- When a parent lets a scooter's handlebar slide down, this part softens the landing.
- It sits on a 23 mm aluminium tube that has two lengthwise recesses, 10.2 mm wide in front and 6 mm wide behind.
- Above it is the flat underside of the handlebar joint, 28 mm across.
- Below, it lands on the flat end of a bush with a 23.2 mm bore and a 26 mm outer edge.
- It must stay against the joint while the bar moves, and take up no more than 8 mm of the travel.
- The bar can drop 120 mm. A latch, not this part, holds the bar once it is down.
- Sun, rain and sweaty hands; 60,000 a year.

Softness and a hold on the tube without fasteners both point to a moulded TPE ring. Its bore is 22.3 mm, 3 percent under the tube, so it is stretched on and stays under the joint by its own grip. It bridges the two recesses.

The ring is 6 mm high. The lower 3.4 mm is a bead 30.2 mm across, which covers the bush's 26 mm landing edge with some to spare. Above the bead it steps in to about 27 mm and so stays within the joint's underside. The bead's edges are rounded by 1.5 mm. The mould parts round the bead, where the line is least noticeable.

CAD program (FreeCAD, mm):

```python
"""Bumper ring."""

import FreeCAD as App
import Part
from FreeCAD import Vector

STRETCH = 0.97  # bore of a rubber sleeve, as a share of its tube
INNER_D = 23
RING_H = 6

bore = STRETCH * INNER_D / 2
profile = Part.makePolygon([
    Vector(bore, 0, 0),
    Vector(15.1, 0, 0),
    Vector(15.1, 0, 3.4),
    Vector(13.4, 0, 3.4),
    Vector(13.3, 0, RING_H),
    Vector(bore, 0, RING_H),
    Vector(bore, 0, 0),
])
ring = Part.Face(profile).revolve(Vector(0, 0, 0), Vector(0, 0, 1), 360)

# both rims of the flange
rims = [e for e in ring.Edges if isinstance(e.Curve, Part.Circle) and e.Curve.Radius > 15]
ring = ring.makeFillet(1.5, rims)

result = ring
Part.show(result)
```
